- Stands under each upright of a hand-pumped workshop press weighing 43 to 55 kg. 6,000 a year.
- Datum: the middle of the upright's back, at its lower end.
- Upright: a channel, open outward, 90 mm front to back and 44 mm outward. Its web has two 11 mm holes, 22 mm up and 25 mm in front of and behind the datum, and a 5 mm bevel along its lower edge.
- A spreader's end plate, 94 x 48 mm with the same holes, is clamped on from the inner side.
- M8 floor anchors: 22 mm outward, 258 mm to front and rear.
- Two handle tubes, 20 and 16 mm across and 250 mm long, are stowed behind one upright.
- The pumping hand pushes down with up to 450 N, 380 mm in front of the datum. Pressing force stays in the frame.
- Room: 350 mm to front and rear, 115 mm outward.
- The floor is damp and oily.

An angle does both jobs here: one leg lies on the floor under the upright, the other stands against its web and takes the bolts. I use 50 x 50 x 3 mm S235, sawn to 600 mm, drilled and powder coated against the damp.

The length keeps the press from tipping while someone pumps. The hand is 80 mm beyond the front end, so it tips with 450 N x 80 mm = 36 Nm. The lightest press resists with 422 N x 300 mm = 127 Nm, even without anchors.

Inside the standing leg, 47 mm of floor leg is left. That carries the whole 44 mm channel, and both handle tubes side by side. The 4 mm root radius stays clear of the web's bevel. Holes are 11 mm for M10 bolts and 10 mm for the anchors. The stowed tubes lie over one rear anchor hole, so they need another place if that anchor is fitted. The sawn ends have their edges broken by 0.4 mm.

The part in build123d (millimetres):

```python
"""Foot. Hot-rolled angle along y, x outward; origin at the middle of its heel, 3 mm inward of the brief's datum and 3 mm below it."""

from build123d import *

EDGE_BREAK = 0.4  # on the open edges of pieces that are too long to tumble
FOOT_L, FOOT_W, FOOT_T, FOOT_ROOT_R = 600, 50, 3, 4
ANCHOR_D, ANCHOR_PITCH = 10, 516
BOLT_HOLE = 11  # ISO 273 clearance for M10
FOOT_BOLT_PITCH = 50
FOOT_BOLT_Z = 25


def angle_section(leg, t, root=0):
    """An equal angle with its heel at the origin."""
    with BuildSketch() as section:
        Polygon((0, 0), (leg, 0), (leg, t), (t, t), (t, leg), (0, leg), align=None)
        if root:
            fillet(section.vertices().sort_by_distance((t, t, 0))[0], root)
    return section.sketch


def cut_ends(builder, axis):
    """The edges round both ends of a length of section."""
    faces = builder.faces().sort_by(axis)
    return faces[0].edges() + faces[-1].edges()


with BuildPart() as foot:
    extrude(Plane.XZ * angle_section(FOOT_W, FOOT_T, FOOT_ROOT_R), amount=FOOT_L / 2, both=True)
    chamfer(cut_ends(foot, Axis.Y), EDGE_BREAK)
    with BuildSketch(Plane.YZ):
        with Locations((0, FOOT_BOLT_Z)), GridLocations(FOOT_BOLT_PITCH, 0, 2, 1):
            Circle(BOLT_HOLE / 2)
    extrude(amount=FOOT_T, mode=Mode.SUBTRACT)
    with Locations((FOOT_W / 2, 0, FOOT_T)), GridLocations(0, ANCHOR_PITCH, 1, 2):
        Hole(ANCHOR_D / 2)  # for M8 floor anchors

result = foot.part
```
